A bundle of cables, about 10 mm thick, runs through a steel tube in a robot's forearm joint. It twists up to 200° each way and would chafe on bare steel. A lining is needed that a fitter can install by hand without tools.

- The tube has a 25 mm bore and is 117 mm long, open at both ends. The bore has a 0.5 mm chamfer at each end.
- The lining goes in from the flanged end. Screw heads on that flange leave a circle 39 mm in diameter free.
- There is open room behind the tube's far end.
- It must stay in place while the bundle twists and rubs, and offer no sharp edge at either mouth.
- Leave at least 18 mm of free bore, so that plugs can be threaded.
- The room is dry. Annual need: 1,500.

Acetal slides well, wears slowly and springs back, so one moulded piece can be both lining and catch.

A collar 30.8 mm across and 2 mm thick stops it on the tube's flange. At the far end two opposite tongues carry barbs that stand 1.2 mm beyond the tube's bore radius. They bend inward on the way through and snap out behind the end, with 0.4 mm of play. Each tongue is 8 mm wide between slits about 19 mm long. The wall there is 1.7 mm, but it is curved, so the tongue's rounded inner edges lie 1.19 mm from its neutral axis. Bent 1.2 mm at the barb, 15.15 mm from the slits' ends, it strains by 3 x 1.19 x 1.2/15.15² = 1.9%, which acetal stands for the moment of fitting.

The barbs need this height: the tube's chamfer takes 0.5 of their 1.2 mm, and the loose fit up to 0.1 more, so each holds by at least 0.6 mm. A barb of 0.7 mm might hold by only 0.1 mm.

The sleeve is 24.8 mm outside, a loose fit in the tube. Its bore is 20.6 mm in the middle and widens to about 21.8 toward both ends. That gives draft to two core pins that meet halfway, and the flared mouths keep their rims off the cables. At the far mouth the twisting bundle rubs across the slits, so their inner edges are rounded by 0.5 mm; ribs on the far core pin form this, since the slits are open at that end.

The part in FreeCAD (millimetres):

```python
"""J4 tube liner."""

import math
import FreeCAD as App
import Part
from FreeCAD import Vector


def spun(profile):
    """The (radius, height) profile revolved about the Z axis."""
    points = [Vector(r, 0, h) for r, h in profile]
    face = Part.Face(Part.makePolygon(points + points[:1]))
    return face.revolve(Vector(0, 0, 0), Vector(0, 0, 1), 360)


LINER_WALL = 2
J4_FACE = 205
J4_MOTOR_FACE = 108
J4_TUBE = (30, 25)
J4_TUBE_FLANGE = (58, 4)
ROOT_T = 16
FOREARM_ROOT = -J4_FACE - ROOT_T
TONGUE, TONGUE_SLIT, BARB = (8, 18), 1.5, 1.2  # a tube liner's tongues are so wide and long; their barbs stand so far over the tube's bore, whose chamfer takes 0.5 of it
SLIT_ROUNDING = 0.5  # on the slits' inner edges, where the harness rubs


def tube_liner(sizes, length):
    """It keeps the harness off the steel; two barbs snap out behind the tube's end. Its bore widens toward both ends, for draft. z = 0 is the underside of its collar"""
    outer, waist, end, catch = sizes[1] / 2 - 0.1, sizes[1] / 2 - LINER_WALL - 0.2, -length - 4, -length - 0.4
    mouth, crest = waist + length / 200, sizes[1] / 2 + BARB
    profile = [(mouth, end), (outer - 0.2, end), (outer, catch), (outer, 0), (outer + 3, 0),
               (outer + 3, LINER_WALL), (mouth + 1.5, LINER_WALL), (mouth, 0.5), (waist, -length / 2)]
    barb = [(outer - 0.2, end), (crest, catch - 0.8), (crest, catch), (outer - 0.2, catch)]
    return profile, barb


J4_TUBE_LENGTH = -FOREARM_ROOT - J4_MOTOR_FACE
profile, barb = tube_liner(J4_TUBE, J4_TUBE_LENGTH + J4_TUBE_FLANGE[1])
sleeve = spun(profile)

(wide, long), end, mouth = TONGUE, min(z for _, z in barb), profile[0][0]
reach, aside = max(r for r, _ in barb) + 1, (wide + TONGUE_SLIT) / 2


def slit(y):
    """A round-ended slit through both walls, open at the liner's end."""
    r, top = TONGUE_SLIT / 2, end + long
    a, b = Vector(-reach, y - r, end - 1), Vector(-reach, y - r, top)
    c, d = Vector(-reach, y + r, top), Vector(-reach, y + r, end - 1)
    wire = Part.Wire([
        Part.LineSegment(a, b).toShape(),
        Part.Arc(b, Vector(-reach, y, top + r), c).toShape(),
        Part.LineSegment(c, d).toShape(),
        Part.LineSegment(d, a).toShape(),
    ])
    return Part.Face(wire).extrude(Vector(2 * reach, 0, 0))


# The barbs run into the slits, which trim them to the tongues' width
barbs = spun(barb).common(Part.makeBox(2 * reach, 2 * aside, -end + 1, Vector(-reach, -aside, end - 1)))
part = sleeve.fuse(barbs).removeSplitter()
for y in (aside, -aside):
    part = part.cut(slit(y))
part = part.removeSplitter()

# The slits' edges in the bore are rounded first, out to the end; then the far mouth is flared
edges = [e for e in part.Edges
         if abs(abs(e.CenterOfMass.y) - aside) < TONGUE_SLIT
         and math.hypot(e.CenterOfMass.x, e.CenterOfMass.y) < mouth + 0.1]
part = part.makeFillet(SLIT_ROUNDING, edges)
part = part.cut(Part.makeCone(mouth + 1, 0, 2 * mouth + 2, Vector(0, 0, end - 1)))

result = part
Part.show(result)
```
